Design the shaft of a 2.9 kW servo motor: 45.1 N m peak, 3,000 rpm, 1,470 N sideways at the tip and 490 N inward. Lengths run rearward from the mounting face. The customer's pulley needs a 35 mm end from −79 to −3, a 10 × 8 × 60 key and an M12 thread 25 deep. Bearings 45 × 19 and 30 × 16 (bore × width) start at 9 and 145; the front one takes the axial load. The rotor core, bored 47.95 mm with an 8 × 7 × 40 key, lies from 36 to 80 between two 4 mm rings of the same bore. A brake hub, bored 40 mm with an 8 × 7 × 18 key, lies from 111 to 131 and carries up to 70 N m. Behind a 24 mm hole in the rear wall, the encoder's hub starts at 175, with a 1:10 cone that is 10 mm across at 174, an M4 screw and a 2 mm clocking pin 7.5 off the axis. Quantity: 8,000 a year.

Everything threads on from one end or the other, so the diameters fall both ways from a 54 mm shoulder at 28 to 32. The front bearing comes on from the front. The rings, core, brake hub and rear bearing come from behind, over seats of 48, 40 and 30 mm.

C45 bar, turned from both ends, is strong enough: the side load bends the 35 mm end with 1,470 × 76 = 112 N m at its collar, or 27 MPa before notch effects. A 1.2 mm fillet eases that corner.

The front bearing sits between the shoulder and a circlip in a 42.5 mm groove, so the shaft is held both ways. A second circlip keeps the brake hub against its step.

The 35 mm end, bearing seats, core seat and cone are ground after the three keyways are milled. The cone centres the encoder's hub without play as the M4 screw draws it up, and the pin fixes its angle.

CAD program (CadQuery, mm):

```python
"""Shaft."""

import math
import cadquery as cq

PITCH = {3: 0.5, 4: 0.7, 6: 1.0, 8: 1.25, 12: 1.75}
TAP_DRILL = {3: 2.5, 4: 3.3, 6: 5.0, 8: 6.8, 12: 10.2}
DRILL_POINT = 140
LEAD_IN = 0.5
PLAY = 0.04
SHAFT_D, SHAFT_TIP, COLLAR_AT, COLLAR_D, COLLAR_R = 35, -79, -3, 44.8, 1.2
KEY = (10, 8, 60)
KEYWAY_DEEP = 5
END_TAP, END_TAP_DEEP = 12, 25
SHOULDER_D, CORE_SEAT_D, MID_D, HUB_SEAT_D, NECK_D, TAIL_D, STUB_D = 54, 48, 45, 40, 36, 20, 10
HUB_SEAT_END, STUB_FROM, STUB_END, STUB_THREAD = 137, 174, 181.5, 9
STUB_TAPER = 1 / 10
CLOCK_PIN_AT = 7.5
CLOCK_SEAT = 1.99
CLOCK_HOLE = 3
CORE_KEY = (8, 7, 40)
HUB_KEY = (8, 7, 18)
INNER_KEYWAY_DEEP = 4
TIGHT, SNUG = 0.01, 0.03  # k5 bearing seats; P9 keyways
FRONT_BEARING, FRONT_BEARING_AT = (45, 85, 19), 9  # 6209
REAR_BEARING, REAR_BEARING_AT = (30, 62, 16), 145  # 6206
CIRCLIP = {45: (42.5, 4.7, 6.7), 40: (37.5, 4.4, 6.0)}  # DIN 471: groove, width, lug
CIRCLIP_SLOT = 1.85
SHEET, LAYERS, STACK_AT = 0.5, 88, 36
BALANCE_T = 4
BRAKE_HUB_AT = 111
BRAKE_HUB_L = 20
STACK = SHEET * LAYERS
STACK_END = STACK_AT + STACK
FRONT_BEARING_END = FRONT_BEARING_AT + FRONT_BEARING[2]
REAR_BEARING_END = REAR_BEARING_AT + REAR_BEARING[2]


def slope(length, angle):
    return length * math.tan(math.radians(angle))


def on_top(y, z):
    """A plane that looks up, y above the axis and z behind the mounting face. Its Y points to the shaft's tip."""
    return cq.Plane(origin=(0, y, z), xDir=(1, 0, 0), normal=(0, 1, 0))


def turned(*points):
    """An outline of (radius, z), revolved about Z."""
    return cq.Workplane("XZ").polyline(points).close().revolve(360, (0, 0, 0), (0, 1, 0))


def drilled_depth(size, thread):
    return thread + 3 * PITCH[size]


def blind_hole(d, depth, size=None, thread=0):
    """A drilled hole from z = 0 downward, with the drill's point and, if it is tapped, its thread."""
    mouth = [(size / 2, 0), (size / 2, -thread), (d / 2, -thread)] if size else [(d / 2, 0)]
    return turned((0, 0), *mouth, (d / 2, -depth), (0, -depth - slope(d / 2, 90 - DRILL_POINT / 2)))


def tapped_hole(size, thread):
    return blind_hole(TAP_DRILL[size], drilled_depth(size, thread), size, thread)


def stub_radius(z):
    """The cone that carries the encoder's hub."""
    return (STUB_D - STUB_TAPER * (z - STUB_FROM)) / 2


def shaft_outline():
    """(radius, z) from the tip to the encoder's stub, without the circlip grooves."""
    front, rear, core = FRONT_BEARING[0] + TIGHT, REAR_BEARING[0] + TIGHT, CORE_SEAT_D
    lands = [(SHAFT_D, SHAFT_TIP, COLLAR_AT), (COLLAR_D, COLLAR_AT, FRONT_BEARING_AT - 1.5), (front, FRONT_BEARING_AT - 0.5, FRONT_BEARING_END), (SHOULDER_D, FRONT_BEARING_END, STACK_AT - BALANCE_T),
             (core, STACK_AT - BALANCE_T, STACK_END + BALANCE_T + 1), (MID_D, STACK_END + BALANCE_T + 1, BRAKE_HUB_AT), (HUB_SEAT_D - PLAY, BRAKE_HUB_AT, HUB_SEAT_END),
             (NECK_D, HUB_SEAT_END, REAR_BEARING_AT), (rear, REAR_BEARING_AT, REAR_BEARING_END + 1), (TAIL_D, REAR_BEARING_END + 1, STUB_FROM)]
    points = []
    for (before, *_), (d, start, end), (after, *_) in zip([(0,)] + lands, lands, lands[1:] + [(0,)]):
        points += [(d / 2 - LEAD_IN, start), (d / 2, start + LEAD_IN)] if d > before + 1 else [(d / 2, start)]
        points += [(d / 2, end - LEAD_IN), (d / 2 - LEAD_IN, end)] if d > after + 1 else [(d / 2, end)]
    return points + [(stub_radius(z), z) for z in (STUB_FROM, STUB_END - LEAD_IN)] + [(stub_radius(STUB_END) - LEAD_IN, STUB_END)]


CIRCLIP_GROOVES = [(FRONT_BEARING[0], FRONT_BEARING_AT - CIRCLIP_SLOT), (HUB_SEAT_D, BRAKE_HUB_AT + BRAKE_HUB_L)]
KEYWAYS = [(KEY[0] - SNUG, KEYWAY_DEEP, SHAFT_D, SHAFT_TIP - KEY[0], SHAFT_TIP + KEY[2] + KEY[0] / 2),
           (CORE_KEY[0] - SNUG, INNER_KEYWAY_DEEP, CORE_SEAT_D, STACK_AT + (STACK - CORE_KEY[2]) / 2, STACK_AT + (STACK + CORE_KEY[2]) / 2),
           (HUB_KEY[0] - SNUG, INNER_KEYWAY_DEEP, HUB_SEAT_D, BRAKE_HUB_AT + (BRAKE_HUB_L - HUB_KEY[2]) / 2, BRAKE_HUB_AT + (BRAKE_HUB_L + HUB_KEY[2]) / 2)]

shaft = turned((0, SHAFT_TIP), *shaft_outline(), (0, STUB_END))
shaft = (
    shaft.edges("%CIRCLE")
    .filter(lambda e: abs(e.Center().z - COLLAR_AT) < 1e-3)
    .sort(lambda e: e.radius())[0]
    .fillet(COLLAR_R)
)
for d, start in CIRCLIP_GROOVES:
    groove = cq.Workplane("XY", origin=(0, 0, start)).circle((d + 1) / 2).circle(CIRCLIP[d][0] / 2).extrude(CIRCLIP_SLOT)
    shaft = shaft.cut(groove)
for width, deep, d, start, end in KEYWAYS:
    keyway = cq.Workplane(on_top(d / 2 - deep, (start + end) / 2)).slot2D(end - start, width, 90).extrude(deep)
    shaft = shaft.cut(keyway)
shaft = (
    shaft
    .cut(tapped_hole(END_TAP, END_TAP_DEEP).rotate((0, 0, 0), (1, 0, 0), 180).translate((0, 0, SHAFT_TIP)))
    .cut(tapped_hole(4, STUB_THREAD).translate((0, 0, STUB_END)))
    .cut(blind_hole(CLOCK_SEAT, CLOCK_HOLE + 1).translate((0, CLOCK_PIN_AT, STUB_FROM)))
)

result = shaft
```
